- The part closes the top of a lamp slot in a robot's round white neck. With it removed, the lamp tube must come straight out sideways.
- Datum: the neck's axis and the head's underside; heights are measured down from there.
- Neck cover: outside radius 82.5 mm, 3 mm thick. Its opening for this part is 76 degrees wide, from 0 to 49 mm down.
- The lamp slot below is 50 degrees wide and ends 42 mm down; its outline must continue without a step.
- Behind: a mast plate of 79.4 mm radius, and ribs on the neck cover's inside, 8 mm deep, with M3 threads at 32 degrees to each side, 41 mm down.
- A felt wiper rubs over the outside each time the neck lowers.
- UV-C light, peroxide mist, one hand key.
- 600 a year.

The wiper decides the outside: it must be one smooth cylinder with the neck. So the cap is a piece of the same shell, 82.5 mm in radius and 3 mm thick, which just clears the mast plate behind it. Its two M3 screws are countersunk flush.

I bend an oversize piece of ABS sheet hot to the radius, then rout its outline, drill and countersink it in a jig, and paint it white. Cut to size first, it would shrink in the heat by a percent or more, which is 1 mm across the cap and too much for its gaps and screws. A laser is no choice here: it melts the edge of ABS and gives off poisonous fumes. Moulding would need a tool for a shape that a simple bend gives.

It sweeps 75.4 degrees and is 48.2 mm high. That leaves 0.4 mm to the neck cover and the head, enough to lift it out without scraping the paint. Below, a shallow notch 50 degrees wide carries on the slot's outline. The short legs beside it leave room for the screws, whose axes lie about 8 mm from the nearest edge. An M3x10 screw reaches 7 mm into the 8 mm rib.

The cap's inside needs a guard against the lamp. The glass runs on for 10 mm above the notch's edge, only 6.5 mm behind the cap, and UV-C makes bare ABS brittle. So once the paint is dry I line the inside with aluminium tape, 75 mm wide and 30 mm high from the notch's edge up. It ends 2.7 mm short of the rib on each side, and 4 mm below the mast plate, where a gap of 0.1 mm leaves no room for it.

CAD program (CadQuery, mm):

```python
"""Slot cap. With it off and the mast up, a neck tube turns a quarter and comes straight out.

z runs up the neck's axis from the floor, with the mast up; the head's underside is at HEAD_Z0.
Angles are counted from the slot's middle, which faces -y, toward +x."""

import math
import cadquery as cq

WALL = 3  # all formed and hot-bent covers
SEAM = 0.4
NECK_R = 82.5
NECK_SLOT_ARC = 50
NECK_SLOT_Z = (1004, 1452)
SLOT_CAP_ARC, SLOT_CAP_Z0, SLOT_SCREW_A, SLOT_SCREW_Z = 76, 1445, 32, 1453  # each slot's top comes off, to change its tube
SLOT_CAP_SWEEP = SLOT_CAP_ARC - 0.6
HEAD_Z0 = 1494


def sin(a):
    return math.sin(math.radians(a))


def cos(a):
    return math.cos(math.radians(a))


def radial(a, r, z):
    """The level plane on the body at angle a whose y points outward."""
    return cq.Plane(origin=(r * sin(a), -r * cos(a), z), xDir=(cos(a), sin(a), 0), normal=(0, 0, -1))


def arc_piece(r0, z0, r1, z1, a, sweep):
    """A rectangular section of (radius, height), revolved over sweep about the angle a."""
    return (
        cq.Workplane("XZ")
        .moveTo(r0, z0)
        .rect(r1 - r0, z1 - z0, centered=False)
        .revolve(sweep, (0, 0, 0), (0, 1, 0))
        .rotate((0, 0, 0), (0, 0, 1), a - 90 - sweep / 2)
    )


def countersink(place, m, depth):
    """The hole and seat for an ISO 10642 screw, carried 1 mm out past the surface."""
    r, head_r = CLEAR[m] / 2, 1.12 * m
    return (
        cq.Workplane(place)
        .polyline([(0, -depth), (r, -depth), (r, r - head_r), (head_r + 1, 1), (0, 1)])
        .close()
        .revolve(360, (0, 0, 0), (0, 1, 0))
    )


CLEAR = {3: 3.4, 4: 4.5, 5: 5.5, 6: 6.6}  # ISO 273, medium
SLOT_SCREWS = [radial(s * SLOT_SCREW_A, NECK_R, SLOT_SCREW_Z) for s in (-1, 1)]

# Once painted, its inside is lined with aluminium tape against the lamp's UV-C: 75 wide, and 30 high from the notch's edge up
cap = arc_piece(NECK_R - WALL, SLOT_CAP_Z0 + SEAM, NECK_R, HEAD_Z0 - SEAM, 0, SLOT_CAP_SWEEP)
cap = cap.cut(arc_piece(70, NECK_SLOT_Z[0], 90, NECK_SLOT_Z[1], 0, NECK_SLOT_ARC))
for place in SLOT_SCREWS:
    cap = cap.cut(countersink(place, 3, WALL + 1))

result = cap
```
